- Joins an upright 3 mm frame plate to the ends of two horizontal tubes under a drone's hub. The frame carries legs and parcel.
- Datum: midway between the tube axes, which lie at x = ±41, height 0.
- Each tube ends in a flat 25 mm flange, tapped M5. A 24 mm boss presses from the other side. The tubes are cut to suit this part's thickness.
- The frame plate lies flat against this part. It has open notches 32 mm wide round both tube axes, down to height -16. It is solid between the notches (x within ±25) and below them.
- The hub's underside is at +15.5.
- A 16 mm grommet in the frame, centred at (0, -42.5), stays free.
- A tube end takes up to 93 N upward, when the drone lands on the legs of one side.
- 20 needed yearly.

The notches leave the frame nothing to bolt to at the tube axes, so this plate bridges them. Each M5 screw clamps it between a tube's flange and a boss, through a 5.3 mm hole.

Four M3 holes tie it to solid frame on two sides of each notch: at (±14, 2) between them and at (±41, -25) below. The load thus has a short way round the notch.

Phenolic laminate 3 mm thick is enough: 93 N from a 5 mm screw is 93 / (3 x 5) = 6.2 MPa. It is drilled and routed in one set-up, which keeps the M5 holes true to the others.

The plate is 116 mm wide and runs from -32 to +15, clear of grommet and hub. A gap 54 mm wide and 26 mm high, open below, removes material where no screw sits. Corners have a 5 mm radius.

The model, in CadQuery:

```python
"""Yoke. Heights run along y from the ground, so the tube axes, height 0 in the brief, are at y = 254."""

import cadquery as cq

M3_CLEAR = 3.2
ARM_Z = 287  # arm axes above the ground
CLAMP_H = 15.5
PLATE_T = 2
LOWER_Z = ARM_Z - CLAMP_H - PLATE_T
RAIL_X, RAIL_Z = 41, LOWER_Z - CLAMP_H
M5_CLEAR = 5.3
ARCH_T = 3
ARCH_TOP = LOWER_Z - 0.5  # top of frame and yoke, clear of the hub, so that the tubes alone place the frame
YOKE_W, YOKE_FROM, YOKE_GAP_W, YOKE_GAP_H, YOKE_HOLES = 116, 222, 54, 26, [(s * x, z) for x, z in ((14, 256), (RAIL_X, 229)) for s in (1, -1)]

yoke = (
    cq.Workplane("XY")
    .moveTo(0, (YOKE_FROM + ARCH_TOP) / 2)
    .rect(YOKE_W, ARCH_TOP - YOKE_FROM)
    .extrude(ARCH_T)
    .moveTo(0, YOKE_FROM)
    .rect(YOKE_GAP_W, 2 * YOKE_GAP_H)
    .cutThruAll()
    .edges("|Z")
    .fillet(5)
    .pushPoints([(-RAIL_X, RAIL_Z), (RAIL_X, RAIL_Z)])
    .circle(M5_CLEAR / 2)
    .cutThruAll()
    .pushPoints(YOKE_HOLES)
    .circle(M3_CLEAR / 2)
    .cutThruAll()
)

result = yoke
```
